This board carries a bare E1.S drive in a PCIe x4 slot; 20,000 a year. Datum: key centre at the finger edge, x towards the chassis bracket, y negative into the card. Stay within 167.65 × 68.9 mm.

- Slot: tongue x −22.15 to 12.15, 1.57 thick, key 1.9 × 8.4, 20° bevel 1.2 deep; PCI-blocking tab x 15.8 to 23.8, ending at y −6.4.
- Bracket: ledge from x 54.55; M3 screws at (50, −9.4) and (50, −50).
- Drive socket: mouth x 32.5, centre y −46.8, 1 mm pegs at (39.6, −36.8) and (39.6, −56.8).
- Drive pillars: 4 mm across, 3.28 knurled spigots, at (29, −29.2), (25.2, −55.8), (−66.5, −29.2), (−66.5, −55.8).
- Drive: x −70.8 to 40.7, 31.5 wide about y −42.5, 0.17 above the board, 16 W; both faces need air.
- 12 V at 2.1 A, four 16 GT/s lanes, two two-pin fan outlets.

Four-layer FR4 gives the fast pairs a plane beside them and the 12 V a wide path inside. It is etched, plated and routed to 133 × 66 mm.

With 0.17 mm under the drive, a solid board would block the air, so I cut a 102.8 × 28.2 mm window. Lugs in its corners carry the pillars, with 1.2 mm of board left between hole and window. An 8.2 mm strip closes the frame at the back.

The pillar holes are 3.2 mm, a 0.08 press on the knurl. The peg holes are 1.1, giving 0.05 a side, and the bracket holes 3.3. The edge beside the fingers lies at y −10.6, which would cut through the screw hole at −9.4, so a foot at the bracket end reaches to −5.4.

Inside corners are 0.8 mm radius or more, for a 1.6 mm cutter. Two pairs of 1 mm holes at the back take the fan leads. Eight spare 3.4 mm holes flank the window.

CAD program (CadQuery, mm):

```python
"""Board."""

from math import radians, tan
import cadquery as cq

BOARD_T = 1.57
TONGUE_FRONT, TONGUE_BACK, TONGUE_CHAMFER = 12.15, -22.15, 0.5
KEY_W, KEY_DEPTH = 1.9, 8.4
BEVEL_ANGLE, BEVEL_DEPTH = 20, 1.2
BLOCK_BACK, BLOCK_FRONT, BLOCK_Y = 15.8, 23.8, -6.4  # tab that keeps the card out of a PCI slot
BOARD_FRONT, BOARD_BACK, BOARD_TOP = 54, -79, -66
BACK_EDGE_Y, FRONT_EDGE_Y = -11.8, -10.6
FOOT_BACK, FOOT_Y = 42.4, -5.4
ROUTER_R, CORNER_R = 0.8, 0.3
WINDOW_FRONT, WINDOW_BACK, WINDOW_W = 32, -70.8, 28.2
LUG_GAP, LUG_REACH, LUG_R = 21, 3, 1.2
SPARE_D, SPARE_SPAN, SPARE_X = 3.4, 40, (28, -11.2, -23.2, -62)
FAN_HOLE_D, FAN_PITCH, FAN_X, FAN_Y = 1, 2.5, -71.7, (-61.2, -18.6)
SCREW_X, SCREW_Y = 50, (-9.4, -50)
SCREW_HOLE_D = 3.3  # plated and grounded
DRIVE_Y = -42.5
SOCKET_X, SOCKET_Y = 32.5, -46.8
PEG_HOLE_D = 1.1
PEG_X = 7.1
PEG_SPAN = 20
POST_HOLE_D = 3.2
POST_SPAN, POST_BACK_X, POST_LOW_X, POST_HIGH_X = 26.6, -66.5, 29, 25.2
POSTS = [(POST_LOW_X, DRIVE_Y + POST_SPAN / 2), (POST_BACK_X, DRIVE_Y + POST_SPAN / 2),
         (POST_BACK_X, DRIVE_Y - POST_SPAN / 2), (POST_HIGH_X, DRIVE_Y - POST_SPAN / 2)]
SPARE_HOLES = [(x, DRIVE_Y + side * SPARE_SPAN / 2) for x in SPARE_X for side in (1, -1)]
FAN_HOLES = [(FAN_X, y + side * FAN_PITCH / 2) for y in FAN_Y for side in (1, -1)]
SCREWS = [(SCREW_X, y) for y in SCREW_Y]
PEGS = [(PEG_X, side * PEG_SPAN / 2) for side in (1, -1)]


def rounded(corners):
    """A plate, as thick as the board, from corners (u, v, radius)."""
    plate = cq.Workplane("XY").polyline([(u, v) for u, v, _ in corners]).close().extrude(BOARD_T)
    for u, v, radius in corners:
        if radius:
            corner = cq.selectors.NearestToPointSelector((u, v, BOARD_T / 2))
            plate = plate.edges("|Z").edges(corner).fillet(radius)
    return plate


def window_corners():
    """The window under the drive, with a lug for a standoff in each corner."""
    corners = []
    for side, post_x in ((1, POST_LOW_X), (-1, POST_HIGH_X)):
        edge, lug = DRIVE_Y + side * WINDOW_W / 2, DRIVE_Y + side * LUG_GAP / 2
        front, back = post_x - LUG_REACH, POST_BACK_X + LUG_REACH
        corners += [(WINDOW_FRONT, lug, ROUTER_R), (front, lug, LUG_R), (front, edge, ROUTER_R),
                    (back, edge, ROUTER_R), (back, lug, LUG_R), (WINDOW_BACK, lug, ROUTER_R)][::side]
    return corners


def board_blank():
    gap = BLOCK_BACK - TONGUE_FRONT
    blank = rounded([
        (BOARD_BACK, BOARD_TOP, CORNER_R), (BOARD_FRONT, BOARD_TOP, CORNER_R),
        (BOARD_FRONT, FOOT_Y, CORNER_R), (FOOT_BACK, FOOT_Y, CORNER_R), (FOOT_BACK, FRONT_EDGE_Y, ROUTER_R),
        (BLOCK_FRONT, FRONT_EDGE_Y, ROUTER_R), (BLOCK_FRONT, BLOCK_Y, CORNER_R), (TONGUE_FRONT, BLOCK_Y, 0),
        (TONGUE_FRONT, 0, 0), (TONGUE_BACK, 0, 0), (TONGUE_BACK, BACK_EDGE_Y, ROUTER_R),
        (BOARD_BACK, BACK_EDGE_Y, CORNER_R)])
    gap_slot = (cq.Workplane("XY").center(TONGUE_FRONT + gap / 2, 0)
                .slot2D(-2 * FRONT_EDGE_Y, gap, 90).extrude(BOARD_T))
    key_slot = cq.Workplane("XY").slot2D(2 * KEY_DEPTH, KEY_W, 90).extrude(BOARD_T)
    return (blank.cut(gap_slot).cut(key_slot)
            .edges("|Z").edges(">Y").chamfer(TONGUE_CHAMFER)
            .cut(rounded(window_corners())))


bevel = BEVEL_DEPTH * tan(radians(BEVEL_ANGLE))
bevels = (
    cq.Workplane("YZ")
    .polyline([(0, 0), (0, bevel), (-BEVEL_DEPTH, 0)]).close()
    .polyline([(0, BOARD_T - bevel), (0, BOARD_T), (-BEVEL_DEPTH, BOARD_T)]).close()
    .extrude(-TONGUE_BACK, both=True)
)
board = board_blank().cut(bevels)

peg_holes = [(SOCKET_X + x, SOCKET_Y + y) for x, y in PEGS]
for places, d in ((SPARE_HOLES, SPARE_D), (POSTS, POST_HOLE_D), (FAN_HOLES, FAN_HOLE_D),
                  (SCREWS, SCREW_HOLE_D), (peg_holes, PEG_HOLE_D)):
    board = board.cut(cq.Workplane("XY").pushPoints(places).circle(d / 2).extrude(BOARD_T))

result = board
```
